A covered board tunnel sticks out behind a machine, and this part closes its left or right side, two to a machine and 200 a year. Measured from the inner face of the tunnel's end plate and from the covers' lower edge, 110 mm above the floor, the machine's rear wall is 648.5 mm away and the top cap begins 825 mm up; the end plate rolls under at 456.5 mm with an inner radius of 38.5 mm and runs in to a plinth plate at 162 mm, which goes down to the lower edge. The side must let air through to the base without admitting fingers, clear of frame rails behind it at 0 to 100 and 380 to 480 mm height, and carry an emergency stop button with a 22 mm barrel within reach of the tunnel's mouth.

The outline follows the neighbours: a full-height panel with a 162 mm step under the overhang and a 38.5 mm corner that fits inside the rolled end plate. It stays a flat sheet of 1.5 mm DC01, stiffened by the end and plinth plates and by a 10 x 35 mm rail along its top, all welded to it. Its lower edge and the one at the machine's rear wall have no weld: the frame rails stop them from being pushed in, but wouldn't keep their corner from springing outward. Two M5 screws into the frame rails therefore hold it, through 5.5 mm holes 30 mm from the edge at the rear wall, 32 and 433 mm up. The frame's designer is asked for an M5 thread through the outer wall of each rail to match. The screws go in after the machine's rear wall, which couldn't slide past their heads. Being flat, one blank serves both sides of the tunnel.

Eighteen staggered slots, 60 x 6 mm, give about 6,300 mm² of free area. At 6 mm wide they keep fingers out. The field reaches from 161.5 to 302.5 mm in height, between the two frame rails, so neither blocks it.

The stop button's 22.5 mm hole lies 250 mm from the end and 670 mm up, which is 780 mm above the floor. Someone at the mouth can reach it without leaning over the conveyor. Outline, slots and holes are laser-cut in one pass, and the panel is coated with its tunnel.

CAD program (build123d, mm):

```python
"""Rear tunnel side."""

import math
from functools import cache
from build123d import *

SKIRT = 110
DEPTH = 900
SHEET = 1.5
PANEL_HOLE = 22.5
SCREW_ZS = (142, 543)  # M5 screws into the two frame rails
SCREW_HOLE, SCREW_IN = 5.5, 30  # their holes, and how far these lie from the edge at the rear wall
TUNNEL_STOP = (250, 780)
LINE_Y = 275
CAP_SEAM = 935
NOSE, PEDESTAL = 1275, 1113  # from the nozzle line
CHIN, CHIN_R = 565, 40
VENT_YS, VENT_Z, VENT_SLOT, VENT_PITCH = (-615, -220), 342, (60, 6), (95, 45)
NOSE_Y, TAIL_END = LINE_Y - NOSE + SHEET, LINE_Y + NOSE - SHEET
CUT = Mode.SUBTRACT


def outline(points, mode=Mode.ADD):
    """Sketches a polygon; a third number rounds that corner."""
    ends = []
    for a, b, c in zip(points[-1:] + points, points, points[1:] + points[:1]):
        corner = Vector(b[:2])
        if len(b) < 3:
            ends.append([corner])
            continue
        back, on = (Vector(a[:2]) - corner).normalized(), (Vector(c[:2]) - corner).normalized()
        half = math.acos(back.dot(on)) / 2
        ends.append([corner + back * (b[2] / math.tan(half)), corner + (back + on).normalized() * (b[2] / math.sin(half) - b[2]), corner + on * (b[2] / math.tan(half))])
    edges = []
    for here, after in zip(ends, ends[1:] + ends[:1]):
        if len(here) == 3:
            edges.append(Edge.make_three_point_arc(*here))
        if (after[0] - here[-1]).length > 1e-6:
            edges.append(Edge.make_line(here[-1], after[0]))
    face = Face(Wire(edges))
    add(face if face.normal_at().Z > 0 else -face, mode=mode)


def vents():
    """Sketches a field of eighteen staggered slots."""
    for count in ((3, 4), (2, 3)):
        with GridLocations(*VENT_PITCH, *count):
            SlotOverall(*VENT_SLOT, mode=CUT)


def tunnel_side(length, vent_ys, button=True):
    step, chin, top = NOSE - PEDESTAL, CHIN + SHEET - SKIRT, CAP_SEAM - SKIRT
    with BuildSketch(Plane.YZ) as blank:
        outline([(step, 0), (length, 0), (length, top), (0, top), (0, chin, CHIN_R - SHEET), (step, chin)])
        with Locations(*[(y - NOSE_Y, VENT_Z - SKIRT) for y in vent_ys]):
            vents()
        if button:
            with Locations((TUNNEL_STOP[0], TUNNEL_STOP[1] - SKIRT)):
                Circle(PANEL_HOLE / 2, mode=CUT)
        with Locations(*[(length - SCREW_IN, z - SKIRT) for z in SCREW_ZS]):
            Circle(SCREW_HOLE / 2, mode=CUT)
    extrude(blank.sketch, amount=SHEET)


@cache
def make_rear_tunnel_side():
    with BuildPart() as side:
        tunnel_side(TAIL_END - DEPTH, VENT_YS[:1])
    return side.part


result = make_rear_tunnel_side()
```
